- Hinged front of a 630 A fuse switch, carrying three NH3 fuses as moving contacts; 12,000 a year.
- Datum: x from the centreline, y up from mid-fuse, z forward from the base's front edge.
- Fuses: x = 0 and ±82 mm. Steel plates for their grip lugs have front faces at z = 25.5.
- Hinge: 10 mm studs on the base at y = -115, z = -26.5, inner ends at x = ±115.7. Stops at 70°, onto which a loaded cover may fall; there it lifts off. Base pads behind the pivot, 40.3 mm in radius, serve up to 40°.
- Closed: rests on a frame at z = 2.5.
- Windows, 41.4 mm wide, slide down 13 mm over each fuse.
- Jaw friction: 6 x 190 x 0.22 = 250 N on each row of blades, 176 and 54 mm above the pivot. Hand force: at most 400 N.
- Room: 250 mm wide, forward to z = 77.
- Indoors, -25 to +55 °C; fingers must not reach live parts.

The cover must insulate the hand from live fuses, so it is flame-retardant, glass-filled PA6. At 12,000 a year, one moulding can include handle, hinge arms and fuse seats. The face is 2.5 mm thick.

The handle lies above the face, 254.5 mm from the pivot: 250 x (176 + 54) / 254.5 = 226 N. In front of the face, 30 mm for fingers and a 16.5 mm grip would reach z = 45 + 30 + 16.5 = 91.5, beyond the limit of 77. Pockets between the grip's ribs avoid a thick lump that would sink.

The hinge arms have open slots, 10.4 mm wide, which face down at 70° so that the cover lifts off. Closed, they face forwards and cannot resist the rearward push of 2 x 250 - 226 = 274 N. Rims of 40 mm radius carry it on the base pads. Each arm's neck is rounded, 6 mm at the heel and 3 mm at the throat, to spread the stress of a fall.

CAD program (CadQuery, mm):

```python
"""Cover."""

import cadquery as cq
from math import cos, hypot, radians, sin, tan

HALF = 125
POLES = (-82, 0, 82)
WALL, THIN, PLAY, DRAFT = 2.5, 1.8, 0.3, 0.55
BASE_BACK = -74
RIM_END = 124.5
INSIDE = HALF - 2
PARTITION_X = 41
PARTITION_TOP = 25
SQUARE_Y, SQUARES = 74.5, (-5, -23.5, -34, -64)
PIVOT, OPEN, STOP_TILT = (-115, -26.5), 70, 10
STUD_D, HUB, RIM, STOP, NECK_R = 10, 14, 40, (25, 35), 40.5
THROAT_R, TOE_R, HEEL_R = 3, 2, 6  # between throat and heel, each arm bears the fall of the loaded cover on its stop
ARM_X = (114.5, 120.3)
ARM_END = -47
ARM_BACK = -72
WELL = BASE_BACK + WALL
EYE_X = 100.5
EYE_Y = 74
COVER_X, COVER_LOW, COVER_BACK, FACE, KINK, BEVEL = 122.2, -90.5, 2.5, 45, 59.5, 4
UNDER, CHEEK_IN, DETENT_ROOT = FACE - WALL, ARM_X[1], 58
GRIP_Y, GRIP_Z, GRIP_D, RIB_D, RIB_PITCH, RIBS = 139.5, 50, 14.5, 16.5, 5.63, 21
GRIP_TOP, RECESS_X, RECESS_Y, RECESS_Z = 144, 85.5, 95.5, 51.5
RINGS, FLUTES, CHEEK_VENT = ((87, 19), (-51, 19)), [39 - 5.6 * i for i in range(7)], -72.5
PANE_X = 21
PANE_LOW = -87
PANE_TRAVEL = 13
TAB_X = (11, 18)
TAB_TIP = -74
NUB = 1.1
SEAL = (-6.3, -76)
SEAT_TOP = -14.5
SEAT_BACK = 25.5
SEAT_X, THROAT, MOUTH = 18.7, 6, 15
UPPER_SCREWS, LOWER_SCREW = [(12.5, 41), (14, 63.5)], (11.5, -41)
BUTTON_Y = 64.5
ROCKER = (54, 38)
ROCKER_FRONT = 40
ARCH_Y, ARCH_R = BUTTON_Y - 1.5, 8  # button and arch stand clear above the window


def rect(x0, x1, y0, y1):
    return [(x0, y0), (x1, y0), (x1, y1), (x0, y1)]


def both(side):
    """The whole of a symmetric outline, from its right side."""
    return [(-x, y) for x, y in reversed(side)] + list(side)


def inset(outline, amount):
    """The outline with every side moved inwards, its corners kept sharp."""
    before, after = outline[-1:] + outline[:-1], outline[1:] + outline[:1]
    area = sum(x * y1 - x1 * y for (x, y), (x1, y1) in zip(outline, after))
    shift = amount if area > 0 else -amount
    points = []
    for (x0, y0), (x, y), (x1, y1) in zip(before, outline, after):
        a, b = hypot(x - x0, y - y0), hypot(x1 - x, y1 - y)
        ux, uy, vx, vy = (x - x0) / a, (y - y0) / a, (x1 - x) / b, (y1 - y) / b
        k = shift / (1 + ux * vx + uy * vy)
        points.append((x - k * (uy + vy), y + k * (ux + vx)))
    return points


def wall(outline, root, tip, angle=DRAFT):
    """A drafted wall or pocket from z = root to z = tip."""
    narrowed = inset(outline, abs(tip - root) * tan(radians(angle)))
    low = [cq.Vector(x, y, root) for x, y in outline]
    high = [cq.Vector(x, y, tip) for x, y in narrowed]
    sides = [[low[i - 1], low[i], high[i], high[i - 1]] for i in range(len(low))]
    faces = [cq.Face.makeFromWires(cq.Wire.makePolygon(ring, close=True)) for ring in [low[::-1], high] + sides]
    return cq.Workplane(obj=cq.Solid.makeSolid(cq.Shell.makeShell(faces)))


def across(outline, x0, x1):
    """A side view (y, z), extruded from x0 to x1."""
    return cq.Workplane("YZ", origin=(x0, 0, 0)).polyline(outline).close().extrude(x1 - x0)


def posts(places, d, root, tip, angle=DRAFT):
    """Round bosses or holes, d across at the root."""
    height = abs(tip - root)
    post = cq.Solid.makeCone(
        d / 2, d / 2 - height * tan(radians(angle)), height, cq.Vector(0, 0, root), cq.Vector(0, 0, 1 if tip > root else -1)
    )
    return cq.Workplane(obj=cq.Compound.makeCompound([post.translate(cq.Vector(x, y, 0)) for x, y in places]))


def swung(y, z, angle):
    """The point (y, z) from the pivot, turned about it."""
    a = radians(angle)
    return PIVOT[0] + y * cos(a) - z * sin(a), PIVOT[1] + y * sin(a) + z * cos(a)


def opened(along, off):
    """The point of the closed cover that lies so far along and off the stop's face, counted from the pivot, when it is open."""
    return swung(along, off, STOP_TILT - OPEN)


def rim(angle):
    return swung(RIM, 0, angle)


KEEPER = rect(TAB_X[0], 16.5, TAB_TIP - PANE_TRAVEL - 0.2, TAB_TIP - PANE_TRAVEL + 4)  # the catch drops in here when the window is down
SEAT_POCKETS = [rect(-PANE_X, -17.3, y, y + 3.7) for y in (-22, 38.4)]


def recess(grow, half, root, tip):
    """The finger recess behind the handle; grown by a wall, its back."""
    lip = COVER_BACK + WALL - grow
    edge = RECESS_Y - 1.3 * grow
    scoop = (
        cq.Workplane("YZ")
        .moveTo(edge, RECESS_Z)
        .threePointArc((107.5 - 1.1 * grow, 32), (113 - grow, 9))
        .radiusArc((117, lip), -4 - grow)
        .lineTo(160, lip)
        .lineTo(160, 70)
        .lineTo(edge - 16, 70)
        .close()
        .extrude(HALF)
    )
    return scoop.intersect(wall(rect(-5, half, 0, 170), root, tip))


def cover_room():
    """The hollow behind the cover's face, right half."""
    room = (
        cq.Workplane("YZ")
        .moveTo(KINK + 3, UNDER)
        .threePointArc((RECESS_Y, RECESS_Z - WALL), (133, 53))
        .lineTo(133.3, 43)
        .lineTo(160, 43)
        .lineTo(160, ARM_BACK)
        .lineTo(-135, ARM_BACK)
        .lineTo(-135, COVER_BACK)
        .lineTo(COVER_LOW + WALL, COVER_BACK)
        .lineTo(COVER_LOW + 3, 39)
        .lineTo(COVER_LOW + 5, UNDER)
        .close()
        .extrude(HALF)
    )
    room = room.intersect(wall(rect(-5, CHEEK_IN + 0.5, -140, 170), ARM_BACK, 60))  # clears fuses 75 wide
    room = room.cut(recess(WALL, RECESS_X + 2.5, 70, -5))
    for x, y in ((ARM_X[0], ARM_END - 8), (ARM_X[0] + WALL, ARM_END)):  # root of the hinge arm, thinner at its edge
        room = room.cut(wall(rect(x, HALF, -140, y), FACE, ARM_BACK))
    return room.cut(wall(rect(PARTITION_X - 1.3, PARTITION_X + 1.3, COVER_LOW, 112), 55, PARTITION_TOP + 1))  # rib over the partition


def seat(outline, screws):
    """A fuse seat, cored from behind, with bosses for its lug plate."""
    return (
        wall(outline, UNDER, SEAT_BACK)
        .cut(wall(inset(outline, 1.6), SEAT_BACK, UNDER - 2))
        .union(posts(screws, 6.8, UNDER - 1, SEAT_BACK))
        .cut(posts(screws, 2.4, SEAT_BACK, UNDER - 0.5))
        .cut(cq.Workplane("XY", origin=(0, 0, SEAT_BACK)).pushPoints(screws).circle(3.8 / 2).extrude(0.8))
    )


def pole_fittings():
    """All that stands behind one window."""
    edge = PANE_X + WALL
    fittings = seat([(7.5, 26.5), (14, 26.5), (15.5, 31.5), (SEAT_X, 31.5), (SEAT_X, 49.5), (MOUTH, 49.5), (THROAT, 39.5), (THROAT, 29.5)], UPPER_SCREWS)
    fittings = fittings.union(
        seat([(-0.8, -50), (15.5, -50), (15.5, -42.5), (edge, -42.5), (edge, SEAT_TOP), (10.5, SEAT_TOP), (THROAT, -23), (THROAT, -37), (7, -39.5), (-0.8, -39.5)], [LOWER_SCREW])
    )
    fittings = fittings.union(wall(rect(ARCH_R + 1, 17.8, KINK + PLAY, 67.3), FACE - 1, UNDER - 2))  # root of the boss beside the button
    fittings = fittings.union(wall(rect(17.3, edge, 31.5, 36.5), UNDER, SEAT_BACK))
    fittings = fittings.cut(wall(rect(19, edge + 1, 33, 35), SEAT_BACK, UNDER - 2))
    fittings = fittings.union(wall(rect(MOUTH, SEAT_X, 48.5, KINK + 2), UNDER, SEAT_BACK))  # bearing of the release button
    fittings = fittings.cut(
        cq.Workplane("YZ", origin=(14, ROCKER[0], ROCKER[1]))
        .moveTo(2.2, 0)
        .threePointArc((0, 2.2), (-2.2, 0))
        .lineTo(-2.4, -14)
        .lineTo(2.4, -14)
        .close()
        .extrude(6)
    )
    fittings = fittings.union(
        wall([(15.5, 16), (18.5, 16), (18.5, 19), (edge, 19), (edge, 21.5), (18.5, 21.5), (18.5, 25), (15.5, 25)], UNDER, SEAT_BACK + 3)
    )
    fittings = fittings.mirror("YZ", union=True)
    fittings = fittings.union(wall(both([(1.2, 20), (1.2, 24), (edge, 24), (edge, 26.9)]), UNDER, SEAT_BACK))
    fittings = fittings.union(wall(rect(-18.5, -16, -15, -12.5), UNDER, SEAT_BACK))
    for pocket in SEAT_POCKETS:
        fittings = fittings.cut(wall(pocket, UNDER, UNDER - 1.1, 0))
    for y, h, back in ((12.5, 1, 29), (2.5, 2.2, SEAT_BACK), (-6, 1, 29)):  # clips for a fuse monitor
        fittings = fittings.union(wall(rect(-22, -18.5, y - h, y + h), UNDER, back))

    # sealing post, and the keeper of the window's catch
    tip = UNDER - 12
    corners = [cq.Vector(x, y, 0) for x, y in rect(-10.2, -2.4, COVER_LOW + 2.5, -72)]
    plan = cq.Sketch().face(cq.Wire.makePolygon(corners, close=True)).vertices(">Y").fillet(3.5)
    sealing = (
        cq.Workplane("XY", origin=(0, 0, UNDER))
        .placeSketch(plan)
        .extrude(-12, taper=DRAFT)
        .cut(posts([SEAL], 3.6, UNDER, tip, -DRAFT))
        .cut(wall(rect(-8, -4.6, -85, -80.5), UNDER, tip, -DRAFT))
    )
    keeper = (
        wall(rect(9, 18.5, COVER_LOW + 2.5, -81), UNDER, tip)
        .cut(wall(KEEPER, UNDER, tip, -DRAFT))
        .union(wall(rect(13, 15.5, -82, TAB_TIP), UNDER, tip))
    )
    return fittings.union(sealing).union(keeper)


def window_opening():
    opening = wall(rect(-PANE_X, PANE_X, COVER_LOW - 1, KINK), FACE + WALL, UNDER, 0)
    for pocket in (KEEPER, *SEAT_POCKETS):
        opening = opening.union(wall(pocket, UNDER, UNDER - NUB - 0.5, 0))
    arch = (
        cq.Workplane("XY", origin=(0, 0, FACE + 3))
        .moveTo(-ARCH_R, KINK - 3)
        .lineTo(ARCH_R, KINK - 3)
        .lineTo(ARCH_R, ARCH_Y)
        .threePointArc((0, ARCH_Y + ARCH_R), (-ARCH_R, ARCH_Y))
        .close()
        .extrude(ROCKER_FRONT - FACE - 3, taper=DRAFT)
    )
    return opening.union(arch)


def hinge_arm():
    throat, toe, heel = opened(STOP[1] + 4.5, HUB), rim(245), rim(293)
    outline = (
        cq.Workplane("XY")
        .moveTo(COVER_LOW + 3, COVER_BACK + 1)
        .radiusArc(throat, NECK_R)
        .lineTo(*opened(-5, HUB))
        .lineTo(*opened(-3.5, -8.5))
        .lineTo(*toe)
        .threePointArc(rim(270), heel)
        .lineTo(-95, WELL + 0.5)
        .lineTo(-72, WELL + 0.5)
        .lineTo(ARM_END - 1, -48)
        .lineTo(ARM_END - 1, COVER_BACK + 1)
        .close()
    )
    side = cq.Sketch().face(outline.val())
    for corner, radius in ((throat, THROAT_R), (toe, TOE_R), (heel, HEEL_R)):
        side = side.reset().vertices(cq.selectors.NearestToPointSelector((corner[0], corner[1], 0))).fillet(radius)
    side = side.reset()
    length = ARM_X[1] - ARM_X[0]
    arm = cq.Workplane("YZ", origin=(ARM_X[0], 0, 0)).placeSketch(side).extrude(length, taper=DRAFT)
    slot = (
        cq.Workplane("YZ", origin=(ARM_X[0], 0, 0))
        .moveTo(*swung(-STUD_D / 2, 0, -OPEN))
        .slot2D(2 * STUD_D + 0.4, STUD_D + 0.4, -OPEN)
        .extrude(length, taper=-DRAFT)
    )
    return arm.cut(slot)


def handle():
    ribs = [RIB_PITCH * (i + 0.5) for i in range(RIBS)]
    corners = [cq.Vector(x, y, 0) for x, y in ((-1.3, 0), (1.3, 0), (1.1, RIB_D / 2), (-1.1, RIB_D / 2))]
    profile = cq.Sketch().face(cq.Wire.makePolygon(corners, close=True)).vertices(">Y").fillet(0.5)
    rib = cq.Workplane("XY").placeSketch(profile).revolve(360, (0, 0, 0), (1, 0, 0))
    grip = cq.Workplane("YZ", origin=(0, GRIP_Y, GRIP_Z)).circle(GRIP_D / 2).extrude(RECESS_X + 1.2)
    for x in ribs:
        grip = grip.union(rib.translate((x, GRIP_Y, GRIP_Z)))
    return grip


def make_cover():
    cover = (
        cq.Workplane("YZ")
        .moveTo(KINK, FACE)
        .threePointArc((RECESS_Y, RECESS_Z), (132, 55.5))
        .lineTo(GRIP_TOP, 54.5)
        .lineTo(GRIP_TOP, 43)
        .threePointArc((129.5, 24), (RIM_END, COVER_BACK))
        .lineTo(COVER_LOW, COVER_BACK)
        .lineTo(COVER_LOW + 0.5, 39)
        .radiusArc((PANE_LOW + 1, FACE), 7)
        .close()
        .extrude(COVER_X)
    )
    cover = cover.union(hinge_arm())
    cover = cover.union(  # detent tongue
        across(
            [(DETENT_ROOT - 9, COVER_BACK), (DETENT_ROOT - 5, -9), (SQUARE_Y + 4, -9), (SQUARE_Y + 4, 1), (DETENT_ROOT, 1), (DETENT_ROOT, COVER_BACK)],
            COVER_X - 4,
            COVER_X,
        )
    )
    cover = cover.cut(cover_room())
    cover = cover.cut(recess(0, RECESS_X, 70, -5))
    cover = cover.union(  # detent
        cq.Workplane("XZ", origin=(0, SQUARE_Y, 0))
        .polyline([(COVER_X, SQUARES[0] - 2.6), (INSIDE + 0.4, SQUARES[0] - 0.3), (INSIDE + 0.4, SQUARES[0] + 1.2), (COVER_X, SQUARES[0] + 2.4)])
        .close()
        .extrude(2, both=True)
    )
    sections = []
    for y, z in ((COVER_LOW - 1, FACE), (KINK, FACE), (120, FACE + 13.5)):  # bevel along the face, running out at the handle
        corners = [(COVER_X - BEVEL, z), (COVER_X, z - BEVEL / 2), (COVER_X, FACE + 20), (COVER_X - BEVEL, FACE + 20)]
        sections.append(cq.Wire.makePolygon([cq.Vector(x, y, h) for x, h in corners], close=True))
    cover = cover.cut(cq.Workplane(obj=cq.Solid.makeLoft(sections, True)))
    cover = cover.union(wall(rect(RECESS_X + 1, CHEEK_IN + 1, 110, 112.4), 52, COVER_BACK))  # shuts the horn of the handle

    # fluted cheek
    cover = cover.cut(
        cq.Workplane("YZ", origin=(COVER_X, 0, 0)).pushPoints([(-17.5, z) for z in FLUTES]).slot2D(137, 2.6).extrude(-0.8)
    )
    cover = cover.cut(
        cq.Workplane("YZ", origin=(COVER_X, 0, 0)).pushPoints([(CHEEK_VENT, z) for z in FLUTES]).slot2D(26, 2).extrude(-8, taper=DRAFT)
    )

    # round sockets, and the end of the handle
    cover = cover.union(
        cq.Workplane("YZ", origin=(CHEEK_IN, 0, 0))
        .pushPoints(RINGS)
        .circle(7.3)
        .moveTo(GRIP_Y, GRIP_Z)
        .circle(RIB_D / 2)
        .extrude(HALF - 1 - CHEEK_IN)
        .edges(">X")
        .fillet(0.6)
    )
    end = cq.Workplane("YZ", origin=(HALF - 1, GRIP_Y, GRIP_Z))
    cross = end.rect(14, 1.2).extrude(-3).union(end.rect(1.2, 14).extrude(-3))
    cover = cover.cut(end.circle(6.3).extrude(-3).cut(cross))
    cover = cover.cut(end.circle(3.2).extrude(-3))
    cover = cover.cut(cq.Workplane("YZ", origin=(HALF - 1, 0, 0)).pushPoints(RINGS).circle(5).extrude(-3))
    cover = cover.cut(cq.Workplane("YZ", origin=(HALF, 0, 0)).pushPoints(RINGS).circle(2.5).extrude(-7))

    cover = cover.cut(wall(rect(EYE_X - 2.1, EYE_X + 2.1, EYE_Y - 5.7, EYE_Y + 5.8), FACE + 5, UNDER))
    cover = cover.cut(posts([(EYE_X, EYE_Y)], 12, FACE + 5, FACE + 1.2, 40))
    cover = cover.union(handle())
    pockets = cq.Workplane("XZ", origin=(0, GRIP_TOP + 4, 0))  # cored between its ribs
    for i in range(RIBS + 1):
        x = RIB_PITCH * i
        high = 4.3 if x < RECESS_X else 2.8
        pockets = pockets.moveTo(x, GRIP_Z + (high - 4.3) / 2).rect(3, 4.3 + high)
    cover = cover.cut(pockets.extrude(12, taper=1))
    cover = cover.cut(across([(130, 43), (133.3, 43), (133, 53), (130, 52.5)], RECESS_X + 2.4, CHEEK_IN - 0.7))  # flush inside the horn
    cover = cover.mirror("YZ", union=True)

    arches = [(p, ARCH_Y) for p in POLES]
    collars = posts(arches, 2 * (ARCH_R + THIN), FACE - 0.2, ROCKER_FRONT)  # collars round the buttons
    cover = cover.union(collars.intersect(wall(rect(-HALF, HALF, KINK, ARCH_Y + 20), FACE - 0.2, ROCKER_FRONT)))
    cover = cover.cut(across([(61, FACE - 0.3), (79.5, FACE + 3.2), (79.5, FACE + 6), (61, FACE + 6)], -29, -26))  # shallow recess
    cover = cover.cut(posts(arches, 2 * ARCH_R + 4, FACE + 4, FACE, 30))  # bevel round each arch
    opening, fittings = window_opening(), pole_fittings()
    for p in POLES:
        cover = cover.cut(opening.translate((p, 0, 0)))
    for p in POLES:
        cover = cover.union(fittings.translate((p, 0, 0)))
    return cover


result = make_cover()
```
